We need a holder that stands an ultrasonic distance sensor upright on the flat deck of a classroom robot, facing forwards. Measure x from the centreline, y rearward from the sensor board's back face and z up from the deck.

The board is 46.2 × 28.8 mm, centred at z 17.2, with two M4 screws at x ±8, z 27.6. Small parts and solder joints stand out behind it between x ±17 and z 10 to 21. A row of pins at z 17.2 runs out to x ±18.2. A socket, 12.8 × 5 mm and 6.5 mm deep, sticks out behind at z 5.5.

A later camera takes two M4 screws at x ±8, z 35.6. Two M4 screws at x ±17, y 9 go down through the deck.

A child may push or pull with 10 N as high as z 32. Indoor use. Quantity: 3,000 a year.

An upright face and two feet make an L, so I cut it from 1.5 mm 5052-H32 and bend it once. Tumbling and powder coating leave it safe to touch.

The face is 54 mm wide and 40.8 mm high, enough for both rows of M4 holes. These are tapped in the sheet, so no nuts are needed behind the board.

A 35 × 12 mm window clears the parts behind the board, and a 40 mm slot across it clears the outermost pins. A 16 mm gap between the feet lets the socket through.

The window leaves a leg of 9.5 mm on each side. A push of 10 N at z 32 acts 22.3 mm above the window's foot. 223 N mm on a modulus of 7.1 mm³ gives 31 MPa, against a yield of about 190 MPa. The top corners are cut off and rounded, since hands reach there.

CAD program (CadQuery, mm):

```python
"""Sensor bracket."""

import math

import cadquery as cq

SIDES = (1, -1)  # left, right
GRID = 8
M4 = 4
M4_CLEAR = 4.3
SHEET, BEND_R = 1.5, 1.5
BEND_OUT = BEND_R + SHEET
BRACKET_W = 54
BRACKET_H = 40.8
BRACKET_CLIP = 13.4
BRACKET_CORNER = 5
FOOT_L, FOOT_NOTCH = 14.7, 16
FOOT_HOLE = (17, 9)
BRACKET_WINDOW, WINDOW_DROP, PIN_SLOT = (35, 12), 1.5, (40, 3.4)  # clear the parts and pins behind the ranger
RANGER_UP, RANGER_HOLE_UP = 17.2, 10.4  # the sensor board's middle above the deck, its screws above that middle


def both(points):
    """The points and their mirror images across x = 0."""
    return [(s * p[0], *p[1:]) for p in points for s in SIDES]


def symmetric(half):
    """A closed outline from its +x half."""
    return [*half, *[(-x, y) for x, y in reversed(half)]]


BRACKET_MODULE_HOLES = both([(GRID, RANGER_UP + RANGER_HOLE_UP + row * GRID) for row in (0, 1)])  # for the ranger, and above it the camera


def bend():
    """The +x foot's quarter bend, between the foot and the upright."""
    outer_mid = BEND_OUT - BEND_OUT * math.sqrt(0.5)
    inner_mid = BEND_OUT - BEND_R * math.sqrt(0.5)
    return (
        cq.Workplane("YZ", origin=(FOOT_NOTCH / 2, 0, 0))
        .moveTo(0, BEND_OUT)
        .threePointArc((outer_mid, outer_mid), (BEND_OUT, 0))
        .lineTo(BEND_OUT, SHEET)
        .threePointArc((inner_mid, inner_mid), (SHEET, BEND_OUT))
        .close()
        .extrude((BRACKET_W - FOOT_NOTCH) / 2)
    )


def upright(tapped=M4):
    """The bracket's face above its bend."""
    half = [(BRACKET_W / 2, BEND_OUT), (BRACKET_W / 2, BRACKET_H - BRACKET_CLIP), (BRACKET_W / 2 - BRACKET_CLIP, BRACKET_H)]
    window_up = RANGER_UP - WINDOW_DROP
    window_bottom = window_up - BRACKET_WINDOW[1] / 2
    window = (
        cq.Workplane("XZ")
        .moveTo(0, window_up)
        .rect(*BRACKET_WINDOW)
        .extrude(-SHEET)
        .edges("|Y")
        .fillet(1)
    )
    pin_slot = cq.Workplane("XZ").moveTo(0, RANGER_UP).slot2D(*PIN_SLOT).extrude(-SHEET)
    notch = cq.Workplane("XZ").rect(FOOT_NOTCH, 2 * RANGER_UP).extrude(-SHEET)
    notch_corners = cq.selectors.BoxSelector(
        (-FOOT_NOTCH / 2 - 0.1, 0, window_bottom - 0.1),
        (FOOT_NOTCH / 2 + 0.1, SHEET, window_bottom + 0.1),
    )
    holes = cq.Workplane("XZ").pushPoints(BRACKET_MODULE_HOLES).circle(tapped / 2).extrude(-SHEET)
    return (
        cq.Workplane("XZ")
        .polyline(symmetric(half))
        .close()
        .extrude(-SHEET)
        .edges("|Y")
        .edges("not <Z")
        .fillet(BRACKET_CORNER)
        .cut(window)
        .cut(pin_slot)
        .cut(notch)
        .edges(notch_corners)
        .fillet(1)
        .cut(holes)
    )


def foot():
    """The +x foot, flat on the deck."""
    hole = cq.Workplane("XY").moveTo(*FOOT_HOLE).circle(M4_CLEAR / 2).extrude(SHEET)
    return (
        cq.Workplane("XY")
        .moveTo(FOOT_NOTCH / 2, BEND_OUT)
        .rect((BRACKET_W - FOOT_NOTCH) / 2, FOOT_L - BEND_OUT, centered=False)
        .extrude(SHEET)
        .edges("|Z")
        .edges(">Y")
        .fillet(1)
        .cut(hole)
    )


side = bend().union(foot())
result = upright().union(side).union(side.mirror("YZ"))
```
